- Back and both sides of a floor-standing control cabinet. Datum: lower rear edge, with x toward the door.
- A floor sheet, 541 mm wide and 3 mm thick, fits inside at the bottom, from x = 2 to 427.
- A door frame, 541 × 881 mm and 3 mm thick, fits inside at x = 427 to 430.
- A 5 mm roof, 545 mm wide, lies on top at z = 881. All of these are welded on.
- Door hinges are welded to one side's front edge.
- That side lets in cooling air through a filter mat, 310 × 100 mm, centred at x = 182, z = 80. Magnet strips hold the mat inside. Free opening at least 60 cm².
- The cabinet is lifted by its roof.
- Grinding dust; 20 a year.

One sheet bent to a U gives back and sides with two bends and no corner welds. Three panels would need two seams of 881 mm, which would pull the thin sheet out of true.

The magnet strips call for a steel that attracts them, and DC01 bends and welds well. At 2 mm the wrap weighs about 19 kg and is stiff once floor, frame and roof are welded in. Outside it measures 545 × 430 × 881 mm, which gives the inner parts their 541 mm. The bends have a 2 mm inside radius.

Air enters through 16 slots of 6 × 70 mm in two groups of eight: 67 cm² in all. They span 280 mm, so the mat covers them with about 15 mm to spare at each end. Narrow upright slots keep fingers out and leave strips of sheet that stay flat. They are cut before bending.

CAD program (build123d, mm):

```python
"""Low wrap."""

from collections import namedtuple
from build123d import *

DECK = 90  # height at which the cabinet stands in its hall; it does not shape the sheet
CLEAR = {3: 3.4, 4: 4.5, 5: 5.5, 6: 6.6, 8: 9, 10: 11, 12: 13.5, 16: 17.5, 20: 22}
X = Vector(1, 0, 0)
Y = Vector(0, 1, 0)
CUT = Mode.SUBTRACT


def corners(a, b, at=(0, 0)):
    return [(at[0] + i * a / 2, at[1] + j * b / 2) for i in (-1, 1) for j in (-1, 1)]


def shifted(points, at):
    return [(x + at[0], y + at[1]) for x, y in points]


Cabinet = namedtuple("Cabinet", "name place depth width height plinth door hand rim swing")
LOW = Cabinet("Low", Pos(-1575, -1508, DECK) * Rot(0, 0, 180), 430, 545, 936, 50, (200, 895), 1, 22, 130)
SHEET = 2
SHEET_R = 2
ROOF_T = 5
VENTS = [(x + 15.5 * k, 130) for x in (-170, -4) for k in range(8)]
VENT = (6, 70)
SCREEN_AT = (68, 1196)
SCREEN_BODY = 120
SCREEN_SCREWS = corners(136, 136)
Cutout = namedtuple("Cutout", "x z wide high d", defaults=(0,))


def cutout_face(cut):
    with BuildSketch() as shape:
        with Locations((cut.x, cut.z)):
            Rectangle(cut.wide, cut.high)
            if cut.d:
                Circle(cut.d / 2, mode=Mode.INTERSECT)
    return shape.sketch.face()


def make_fold(base, legs, length, leg_cuts=(), base_cuts=()):
    """A sheet bent to a U: the base's outside lies on x = 0, the legs point along +x, and it runs from z = 0 to length. leg_cuts lie in the leg at +y."""
    cutters = [Solid.extrude(plane * cutout_face(cut), way) for cuts, plane, way in ((leg_cuts, Plane.XZ, Y * base), (base_cuts, Plane.YZ, X * SHEET)) for cut in cuts]
    with BuildPart() as sheet:
        with BuildSketch():
            for inset, mode in ((0, Mode.ADD), (SHEET, CUT)):
                with Locations((inset, 0)):
                    RectangleRounded(2 * legs, base - 2 * inset, SHEET + SHEET_R - inset, align=(Align.MIN, Align.CENTER), mode=mode)
            with Locations((legs, 0)):
                Rectangle(2 * legs, base, align=(Align.MIN, Align.CENTER), mode=CUT)
        extrude(amount=length)
        if cutters:
            add(cutters, mode=CUT)
    return sheet.part


def wrap_sizes(c):
    """Width, depth and height of the sheet, then the slots in its side. screen belongs to a taller cabinet, and is not cut here."""
    at = SCREEN_AT[0], SCREEN_AT[1] - c.plinth
    slots = [Cutout(x + c.depth / 2, z - c.plinth, *VENT) for x, z in VENTS]
    screen = [Cutout(*at, SCREEN_BODY + 1, SCREEN_BODY + 1), *(Cutout(y, z, CLEAR[3], CLEAR[3]) for y, z in shifted(SCREEN_SCREWS, at))]
    return c.width, c.depth, c.height - c.plinth - ROOF_T, *((slots, []) if c is LOW else ([], screen))


result = make_fold(*wrap_sizes(LOW))
```
